A mecanum wheel's small rollers each need a hard centre that turns on a fixed 2 mm steel pin, between two lugs whose faces are 25 mm apart. A soft TPU tread, 24.2 mm long, 11.4 across in the middle and 8.2 at the ends, is moulded round it and must neither creep along it nor rub on the lugs. The wheels run dry, indoors, with no one to oil them, and a roller may briefly carry 49 N. With 36 in every car, we need 72,000 a year.

Nylon runs on steel without oil, so the core is its own bearing and no bush is needed. At 72,000 a year it has to come from the mould finished.

It is a sleeve 24.6 mm long. That leaves 0.4 mm of end play between the lugs, and 0.2 mm stands out of the tread at each end, so hard nylon takes the thrust and the tread stays clear. The bore is formed by a core pin from each end. It is 2.2 mm in the middle, for 0.2 mm of play on the pin, and opens to 2.4 mm at the ends as draft. If only the middle 8 mm bears, 49 N gives 49/(2 x 8) = 3 MPa.

Outside it tapers from 5.8 to 5.4 mm, which leaves 1.4 mm of tread at the ends. A collar, 6.6 mm across and 1.6 wide, keys the tread against creeping along the core.

The model, in OpenSCAD:

```openscad
// Roller core.

$fn = 96;

ROLLER_L = 24.6;
CORE_D = 5.4;
CORE_BORE = 2.2;

// A sleeve with a collar at its middle that keys the tread; its ends are the thrust faces.
module roller_core() {
    r = CORE_D / 2;
    end = ROLLER_L / 2;
    mouth = CORE_BORE / 2 + 0.009 * end;
    half = [
        [r + 0.6, 0.8],
        [r + 0.2, 0.8],
        [r, end],
        [mouth + 0.2, end],
        [mouth, end - 0.2]
    ];

    rotate_extrude()
        polygon(concat(
            half,
            [[CORE_BORE / 2, 0]],
            [for (i = [len(half) - 1 : -1 : 0]) [half[i][0], -half[i][1]]]
        ));
}

roller_core();
```
